A handheld tester needs soft protection round its rigid PC-ABS front shell, which is 130 mm wide, runs from y = -23 to 132.5, and has its face at z = 1.5 and its rim at z = 12 (y up, z backwards). Above that a brow 109.4 mm wide runs on to y = 139, and at x = ±60 two fins 2.2 mm thick reach y = 141.5. The rear shell carries on the outline behind the rim; its tower, also 109.4 mm wide, reaches y = 141.3 and runs back to z = 40. The soft protection is also the front foot: it rests on a plane that passes y = -30.2 at z = 0 and rises 21° from the z axis, and carries about 3 N. At the top, two drum-shaped flaps turn about an axis at y = 129, z = 22.5. The drums have a radius of 14.8 and end discs of radius 15, whose outer faces lie about 51.6 from the centreline. The flaps must stay where they are put and keep dust out along their front edge. Open, they show a finger lip that reaches y = 144.5. Expect knocks on concrete and splashes. 5,000 a year.

Knocks, a foot that must not slide, a seal and a brake all ask for elastomer. I mould TPE directly over the PC-ABS shell, so there is no joint to glue.

It is about 1.5 mm thick along the sides and laps 1.5 mm proud onto the face, so the tester can lie on its front without the shell touching. The bottom is cut to the given ground plane.

Between the two top corners the edge drops to y = 141, which leaves up to 3.5 mm of the open flaps' lips for a fingertip. The corners themselves rise to 145.5 and take a knock before the lips do. Behind the low edge a lip is hollowed to a radius of 14.55, so it presses 0.25 mm into the drums and wipes them. Cheeks at both ends overlap the discs by about 0.7 mm; their rubbing holds the flaps in any position.

The model, in FreeCAD:

```python
"""Guard."""

import math
import FreeCAD as App
import Part
from FreeCAD import Vector

LEAN, DEPTH, HEEL_R = 21, 80, 1.5
DRAFT = 1
RIB_DRAFT = 0.6
FACE_Z = 1.5
SPLIT_Z = 12
BACK_Z = 40
SHELL_X = 65
SHELL_R = 3.5
FOOT_Y = -23
SHOULDER_Y = 132.5
TOWER_X = 54.7
TOWER_Y = 141.3
BAY_X = 52.3
BROW_Y = 139
GUARD_X, GUARD_Z, EAR_Y, EAR_X, STRIP_Y, STRIP_Z = 66.5, 13.2, 145.5, 48.6, 141, 10.3
PIVOT_Y = 129
PIVOT_Z = 22.5
FLAPS = {"left": (-51.9, 2.8), "right": (6.4, 51.9)}
DISC_R = 15
DISC_T = 2.3
DRUM_R = (13.3, 14.8)
WIPER_SQUEEZE = 0.25


def rectangle(x0, x1, y0, y1, z, r=0):
    """A rectangular wire at z, its corners rounded by r."""
    if not r:
        return Part.makePolygon(
            [Vector(x0, y0, z), Vector(x1, y0, z), Vector(x1, y1, z), Vector(x0, y1, z), Vector(x0, y0, z)]
        )
    corners = ((x1 - r, y1 - r, 0), (x0 + r, y1 - r, 90), (x0 + r, y0 + r, 180), (x1 - r, y0 + r, 270))
    arcs = [Part.makeCircle(r, Vector(x, y, z), Vector(0, 0, 1), a, a + 90) for x, y, a in corners]
    edges = []
    for arc, following in zip(arcs, arcs[1:] + arcs[:1]):
        edges += [arc, Part.makeLine(arc.Vertexes[-1].Point, following.Vertexes[0].Point)]
    return Part.Wire(edges)


def block(x0, x1, y0, y1, z0, z1, r=0, draft=DRAFT):
    """A rectangle at z0, drawn to z1 and narrowing on the way by the draft."""
    x0, x1 = sorted((x0, x1))
    d = abs(z1 - z0) * math.tan(math.radians(draft))
    start = rectangle(x0, x1, y0, y1, z0, r)
    end = rectangle(x0 + d, x1 - d, y0 + d, y1 - d, z1, r - d if r else 0)
    return Part.makeLoft([start, end], True, True)


def notch(x0, y0, x1, y1, z0, z1, draft):
    """A symmetric trapezoid, x0 to either side at y0 and x1 at y1, drawn from z0 to z1 with draft."""
    slope = (x1 - x0) / (y1 - y0)
    wires = []
    for z in (z0, z1):
        d = abs(z - z0) * math.tan(math.radians(draft))
        side = d * math.hypot(1, slope)
        xa, xb = x0 + slope * d - side, x1 - slope * d - side
        ya, yb = y0 + d, y1 - d
        wires.append(
            Part.makePolygon(
                [Vector(-xa, ya, z), Vector(xa, ya, z), Vector(xb, yb, z), Vector(-xb, yb, z), Vector(-xa, ya, z)]
            )
        )
    return Part.makeLoft(wires, True, True)


def about_pivot(r, x0, x1):
    """A cylinder about the flaps' axis."""
    return Part.makeCylinder(r, x1 - x0, Vector(x0, PIVOT_Y, PIVOT_Z), Vector(1, 0, 0))


SIN, COS = math.sin(math.radians(LEAN)), math.cos(math.radians(LEAN))
GROUND = App.Placement(
    Vector(0, HEEL_R * (1 - COS), DEPTH - HEEL_R * (1 - SIN)),
    App.Rotation(Vector(1, 0, 0), -90 - LEAN),
)


def front_body():
    body = block(-SHELL_X, SHELL_X, FOOT_Y, SHOULDER_Y, SPLIT_Z, FACE_Z, SHELL_R)
    body = body.fuse(block(-TOWER_X, TOWER_X, 100, BROW_Y, SPLIT_Z, FACE_Z))
    for x in (-60, 60):  # fins that carry the guard's ears
        body = body.fuse(block(x - 1.1, x + 1.1, SHOULDER_Y - 1, SHOULDER_Y + 9, SPLIT_Z, FACE_Z))
    return body.removeSplitter()


def make_guard():
    """Elastomer moulded round the front shell: foot, ears, the cheeks that brake the flaps, and the lip that seals on them."""
    guard = block(-GUARD_X, GUARD_X, -40, EAR_Y, 0, GUARD_Z)
    below = Part.makeBox(400, 400, 60, Vector(-200, -200, -60))
    below.Placement = GROUND
    guard = guard.cut(below)
    guard = guard.makeFillet(5.5, [e for e in guard.Edges if 1 < e.CenterOfMass.z < GUARD_Z - 1])
    guard = guard.makeFillet(FACE_Z, [e for e in guard.Edges if e.CenterOfMass.z < 0.01])

    # notch between the ears: a slot, and the flare at its mouth
    for x0, y0, x1 in ((EAR_X, STRIP_Y, EAR_X + 1.56), (EAR_X - 0.75, EAR_Y - 3, EAR_X + 6)):
        guard = guard.cut(notch(x0, y0, x1, EAR_Y + 2, GUARD_Z, 0, RIB_DRAFT))
    guard = guard.cut(block(-BAY_X, BAY_X, SHOULDER_Y, EAR_Y + 1, GUARD_Z, STRIP_Z))

    cheeks = Part.makeCompound(
        [
            block(s * (BAY_X - 1.6), s * (TOWER_X + 1.7), SHOULDER_Y + 0.2, EAR_Y - 0.4, STRIP_Z + 1.5, BACK_Z, draft=RIB_DRAFT)
            for s in (-1, 1)
        ]
    )
    low = Vector(-GUARD_X, EAR_Y - 0.4, PIVOT_Z - 3)
    high = Vector(-GUARD_X, TOWER_Y - 0.8, BACK_Z)
    curve = Part.Arc(low, Vector(-GUARD_X, EAR_Y - 1.6, PIVOT_Z + 8), high).toShape()
    sides = Part.makePolygon(
        [high, Vector(-GUARD_X, EAR_Y + 1, BACK_Z), Vector(-GUARD_X, EAR_Y + 1, PIVOT_Z - 3), low]
    )
    arch = Part.Face(Part.Wire([curve] + sides.Edges)).extrude(Vector(2 * GUARD_X, 0, 0))
    cheeks = cheeks.cut(arch)
    cheeks = cheeks.cut(block(-TOWER_X - 0.4, TOWER_X + 0.4, 120, EAR_Y, BACK_Z, BACK_Z - 5.5, draft=RIB_DRAFT))
    guard = guard.fuse(cheeks)

    guard = guard.cut(block(-TOWER_X - 0.35, TOWER_X + 0.35, 120, TOWER_Y + 0.35, BACK_Z, SPLIT_Z, draft=RIB_DRAFT))
    guard = guard.cut(block(-SHELL_X - 0.1, SHELL_X + 0.1, FOOT_Y - 0.1, SHOULDER_Y + 0.1, GUARD_Z, SPLIT_Z, SHELL_R))
    guard = guard.cut(block(-BAY_X, BAY_X, SHOULDER_Y, TOWER_Y, GUARD_Z, STRIP_Z))

    # wiping lip
    lip = block(0.2 - BAY_X, BAY_X - 0.2, BROW_Y - 0.2, STRIP_Y, STRIP_Z, GUARD_Z, draft=RIB_DRAFT)
    lip = lip.cut(about_pivot(DRUM_R[1] - WIPER_SQUEEZE, -BAY_X, BAY_X))
    for x0, x1 in (
        (-BAY_X, FLAPS["left"][0] + DISC_T),
        (FLAPS["left"][1] - DISC_T, FLAPS["right"][0] + DISC_T),
        (FLAPS["right"][1] - DISC_T, BAY_X),
    ):
        lip = lip.cut(about_pivot(DISC_R + 0.1, x0, x1))
    guard = guard.fuse(lip).removeSplitter()

    guard = guard.cut(front_body())
    guard = guard.cut(block(-SHELL_X + 3, SHELL_X - 3, FOOT_Y + 3, SHOULDER_Y - 1.5, 0, FACE_Z, 3, 10))
    return guard.removeSplitter()


result = make_guard()
Part.show(result)
```
